A prosthetic leg rocks sideways by 5 degrees each way on a hardened steel pin, 10.02 mm in diameter. The pin passes through two aluminium walls, 8.3 and 7.5 mm thick, each with a 12 mm reamed hole. Design one bush for both.

Measure from the front face of each wall. Ahead of it, the next steel or aluminium piece stands 1.1 mm off at one wall and 1.2 mm at the other. Behind it, the next piece is 8.7 mm away. These pieces rub as the leg rocks and must not wear the walls.

Each bush carries up to 5.5 kN across the pin. There is no regular greasing, and splash gets in. 24 a year.

Slow rocking under a high load, against a hardened pin, is work for phosphor bronze. The bush is turned from bar.

Over 8.6 mm of length the pressure is 5500 / (10 x 8.6) = 64 MPa at the worst; wear without grease is to be tested. The bore is turned to 10.1 mm, 0.08 mm over the pin; pressing the bush into its wall closes it by about 0.03 mm, which leaves the pin about 0.05 mm of play. The outside is 12.04 mm, a press in the 12 mm hole, with a 0.3 mm chamfer to start it. That leaves a wall of about 1 mm.

A flange, 16.5 mm across and 1 mm thick, seats on the front face, so the piece ahead rubs on bronze. The body is longer than both walls: it stands 0.3 mm out of one and 1.1 mm out of the other. The piece behind therefore also meets bronze and not aluminium. The ends keep 0.1 to 0.2 mm of play, and one bush serves both walls.

The part in CadQuery (millimetres):

```python
"""Roll bush."""

import cadquery as cq

PRESS = 0.02  # the bush's radius is so much larger than its hole's
ROLL_PIN_D = 10
ROLL_BUSH_D = 12
ROLL_FLANGE = (16.5, 1)
ROLL_BUSH_LENGTH = 8.6

ROLL_BUSH_PROFILE = [
    (ROLL_PIN_D / 2 + 0.05, -ROLL_FLANGE[1]),
    (ROLL_FLANGE[0] / 2, -ROLL_FLANGE[1]),
    (ROLL_FLANGE[0] / 2, 0),
    ((ROLL_BUSH_D + 2 * PRESS) / 2, 0),
    ((ROLL_BUSH_D + 2 * PRESS) / 2, ROLL_BUSH_LENGTH - 0.3),
    (ROLL_BUSH_D / 2 - 0.3, ROLL_BUSH_LENGTH),
    (ROLL_PIN_D / 2 + 0.05, ROLL_BUSH_LENGTH),
]

result = (
    cq.Workplane("XZ")
    .polyline(ROLL_BUSH_PROFILE)
    .close()
    .revolve(360, (0, 0, 0), (0, 1, 0))
)
```
